The last wheel of a toy's gear train turns a steel hexagon shaft, 1.8 mm across flats. The same wheel serves two shafts. Axial places are from one side of its teeth, plus toward the other side.

1. Driven by a 12-tooth pinion of module 0.4, 20 degrees and shift +0.3, at 10.4 mm centres, with a step of 3.33. The pinion covers -0.5 to 2.1.
2. It passes on up to 7 mN·m at about 60 rpm, and must not slip or creep along the shaft.
3. On one shaft a hub that turns with it stands at -1.0; on the other a fixed boss, 4.4 across, at -1.1.
4. On the plus side a spacer 3.7 across must land at 1.2 on one shaft. On the other, a loose pinion 5.8 across runs at 1.4.
5. 400,000 a year, running dry.

A step of 3.33 from 12 teeth asks for 40, at a shift of -0.3 to suit the pinion. The teeth are 1.2 mm wide, and their far face is the level on which the spacer lands.

A disc of 1.2 mm alone would hold the shaft poorly, so a hub 4.4 across adds 1.0 on the minus side. It reaches the turning hub on one shaft and stays 0.1 clear of the fixed boss on the other. The hexagon bore is 1.76 across flats, a press of 0.04 on the shaft. The flats carry the torque, and the press keeps the wheel in place. A countersink about 2.3 across leads the shaft in, and still leaves a ring for the 3.7 spacer.

It is moulded in acetal for dry running. The gate's well lies between 4.1 and 6.7 mm from the axis, outside everything that touches this face.

The part in build123d (millimetres):

```python
"""Output wheel."""

import math
from build123d import *

ON = None  # in an outline: (x, y) is a sharp corner, (x, y, r) a rounded one, (x, y, ON) a point on a curve
DRAFT = 1  # degrees
FINE_DRAFT = 0.6  # on pegs, bosses and ribs
PRESS = 0.04  # interference of the bore on the hexagon shaft, across flats
MODULE = 0.4
WHEEL_TEETH = 40
SHIFT = 0.3  # plus on pinions, minus on wheels
BACKLASH = 0.04  # off each tooth
WHEEL_FACE = 1.2
HUB_D = 4.4
OUTPUT_HUB = 1
GATE_WELL = (5.4, 2.6, 0.4)  # sinks the gate's stub in a wheel, clear of all thrust faces: radius of its place, diameter, depth
HEX_AF = 1.8


def polar(length, angle, origin=(0, 0)):
    return (origin[0] + length * math.cos(math.radians(angle)), origin[1] + length * math.sin(math.radians(angle)))


def lean(height, draft=DRAFT):
    return abs(height) * math.tan(math.radians(draft))


def outline(points, z=0, inset=0):
    """The face at height z that lies inset inside these points."""
    flat = [Vector(p[0], p[1], z) for p in points]
    count = len(flat)
    hand = math.copysign(1, sum(flat[k - 1].cross(flat[k]).Z for k in range(count)))
    inward = [Vector(0, 0, hand).cross((flat[k] - flat[k - 1]).normalized()) for k in range(count)]
    flat = [p + (a + b) * (inset / (1 + a.dot(b))) for p, a, b in zip(flat, inward, inward[1:] + inward[:1])]
    corners = [k for k, p in enumerate(points) if len(p) == 2 or p[2] is not ON]
    runs = [[flat[k % count] for k in range(a, b + 1 + count * (b <= a))] for a, b in zip(corners, corners[1:] + corners[:1])]
    sides = [Edge.make_line(*run) if len(run) == 2 else Edge.make_spline(run) for run in runs]
    cuts = []
    for k, before, after in zip(corners, sides[-1:] + sides[:-1], sides):
        bend = math.atan2((before % 1).cross(after % 0).Z, (before % 1).dot(after % 0))
        radius = max(points[k][2] - inset * math.copysign(1, bend * hand), 0.15) if len(points[k]) > 2 else 0
        cuts.append(min(radius * math.tan(abs(bend) / 2), 0.49 * before.length, 0.49 * after.length))
    sides = [s.trim(a / s.length, 1 - b / s.length) if a or b else s for s, a, b in zip(sides, cuts, cuts[1:] + cuts[:1])]
    edges = []
    for cut, before, after in zip(cuts, sides[-1:] + sides[:-1], sides):
        if cut and before.geom_type == after.geom_type == GeomType.LINE:
            edges.append(Edge.make_tangent_arc(before @ 1, before % 1, after @ 0))
        elif cut:
            edges.append(Edge.make_spline([before @ 1, after @ 0], [before % 1, after % 0]))
        edges.append(after)
    return Face(Wire(edges))


def post(at, d, z0, z1, draft=FINE_DRAFT, bevel=0):
    """A round boss, pin or core that is d across at z0 and narrows toward z1."""
    end, neck = d / 2 - lean(z1 - z0, draft), z1 - math.copysign(bevel, z1 - z0)
    section = [(0, z0), (d / 2, z0), *([(end, neck), (end - bevel, z1)] if bevel else [(end, z1)]), (0, z1)]
    return Pos(at[0], at[1]) * Solid.revolve(Plane.XZ * outline(section), 360, Axis.Z)


def socket(at, d, mouth, floor, lead=0.3, land=None):
    """The room of a hole with a lead-in at its mouth. With land, only so much over its floor is straight; the rest opens with draft."""
    way, depth = math.copysign(1, floor - mouth), abs(floor - mouth) - lead
    drafted = land is not None and depth > land
    wide = d / 2 + (lean(depth - land, FINE_DRAFT) if drafted else 0)
    seat = [(d / 2, floor - way * land)] if drafted and land else []
    section = [(0, mouth - way * 0.1), (wide + lead + 0.1, mouth - way * 0.1), (wide, mouth + way * lead), *seat, (d / 2, floor), (0, floor)]
    return Pos(at[0], at[1]) * Solid.revolve(Plane.XZ * outline(section), 360, Axis.Z)


def hexagon(across_flats):
    return [polar(across_flats / math.sqrt(3), 60 * k) for k in range(6)]


def teeth(module, count, shift, z=0):
    """An involute gear of 20 degrees with a tooth on +X."""
    pitch, pressure = module * count / 2, math.radians(20)
    base, tip, root = pitch * math.cos(pressure), pitch + module * (1 + shift), pitch - module * (1.25 - shift)
    half = (module * (math.pi / 2 + 2 * shift * math.tan(pressure)) - BACKLASH) / (2 * pitch) + math.tan(pressure) - pressure

    def flank(radius, side, tooth):
        roll = math.acos(min(base / radius, 1))
        return Vector(*polar(radius, 360 * tooth / count + side * math.degrees(half - math.tan(roll) + roll)), z)

    low, edges = max(root, base), []
    for k in range(count):
        rise, fall = ([flank(r, side, k) for r in (low, (low + tip) / 2, tip)] for side in (-1, 1))
        edges += [Edge.make_three_point_arc(*rise), Edge.make_line(rise[2], fall[2]), Edge.make_three_point_arc(*fall[::-1])]
        gap = [fall[0], *([flank(root, 1, k), flank(root, -1, k + 1)] if root < base else []), flank(low, -1, k + 1)]
        edges += [Edge.make_line(a, b) for a, b in zip(gap, gap[1:])]
    return Face(Wire(edges))


def gate_well():
    radius, d, depth = GATE_WELL
    return post((radius, 0), d, WHEEL_FACE, WHEEL_FACE - depth, 20)


with BuildPart() as wheel:
    extrude(teeth(MODULE, WHEEL_TEETH, -SHIFT), amount=WHEEL_FACE)
    add(post((0, 0), HUB_D, 0, -OUTPUT_HUB, bevel=0.2))
    extrude(outline(hexagon(HEX_AF - PRESS), -OUTPUT_HUB), amount=OUTPUT_HUB + WHEEL_FACE, dir=(0, 0, 1), mode=Mode.SUBTRACT)
    add(socket((0, 0), HEX_AF - 0.3, WHEEL_FACE, 0, 0.4), mode=Mode.SUBTRACT)
    add(gate_well(), mode=Mode.SUBTRACT)

result = wheel.part
```
